- Broad snout of a toy hippo, fixed for good to the front of its head. Its weight makes the head drop when the toy collapses.
- Datum: centre of the flat joint face on the head, z forward along the snout.
- The joint face is 18.4 mm across. There the head's outline runs parallel to z, out of a hollow curve of 5 mm radius, and should carry on without a step.
- A socket in the head, 7.5 mm across and 7.5 mm deep, opens at the datum. A string knot 2.6 mm thick lies at its bottom and must stay free.
- A child may pull the snout with 90 N.
- Room: 20 mm forward of the datum, 25 mm across.
- Indoor use, from three years; 30,000 a year.

Weight well forward makes the head drop, so the muzzle is solid beech: a 21 mm ball centred 6.2 mm in front of the joint and reaching 16.7 mm forward. A 5 mm hollow blend brings it down to the 18.4 mm face, in line with the head.

End grain glues badly, so a flat butt joint wouldn't do for the 90 N pull. A tenon 7.4 mm across and 4 mm long offers side grain instead. Leaving out its 0.5 mm end chamfer, it has π × 7.4 × 3.5 = 81 mm² of flank, which puts 1.1 MPa on the glue. It has 0.05 mm a side for the glue film, and leaves 3.5 mm of the socket to the knot.

It is turned nose out, and the blade sinks the tenon before parting off. The rim of the joint is left crisp, without tumbling, so that the seam closes.

CAD program (OpenSCAD, mm):

```openscad
// Muzzle. The origin is the centre of its ball, 6.2 mm in front of the joint face; z runs forward along the snout.

$fn = 96;

HEAD_D = 21.5;
MUZZLE_D = 21;
MUZZLE_OUT = 13;
BLEND_R = 5;
SOCKET_D = 7.5;
TENON_L = 4;
TENON_EDGE = 0.5;
GLUE_GAP = 0.1;
eps = 0.01;

function other_side(diagonal, side) = sqrt(diagonal^2 - side^2);

JOINT_Z = (MUZZLE_OUT^2 + (HEAD_D / 2 + BLEND_R)^2 - (MUZZLE_D / 2 + BLEND_R)^2) / (2 * MUZZLE_OUT);
JOINT_R = other_side(HEAD_D / 2 + BLEND_R, JOINT_Z) - BLEND_R;

// Points of an arc from angle a to angle b, starting at step first.
function arc(centre, r, a, b, first = 0) =
    let (steps = ceil(abs(b - a) / 360 * $fn))
    [for (i = [first:steps])
        let (t = a + (b - a) * i / steps)
        centre + r * [cos(t), sin(t)]];

// Half section of a ball that runs out, through the blend, to the joint of head and muzzle.
module blended_ball(d, joint_z) {
    blend_centre = [JOINT_R + BLEND_R, joint_z];
    touch = atan2(joint_z, JOINT_R + BLEND_R);
    polygon(concat(
        arc([0, 0], d / 2, 90, touch),
        arc(blend_centre, BLEND_R, 180 + touch, 180, first = 1),
        [[0, joint_z]]
    ));
}

module tenon() {
    r = (SOCKET_D - GLUE_GAP) / 2;
    translate([0, 0, JOINT_Z - MUZZLE_OUT])
        rotate_extrude()
            polygon([
                [0, -TENON_L],
                [r - TENON_EDGE, -TENON_L],
                [r, -TENON_L + TENON_EDGE],
                [r, eps],
                [0, eps]
            ]);
}

module muzzle() {
    union() {
        rotate_extrude()
            blended_ball(MUZZLE_D, JOINT_Z - MUZZLE_OUT);
        tenon();
    }
}

muzzle();
```
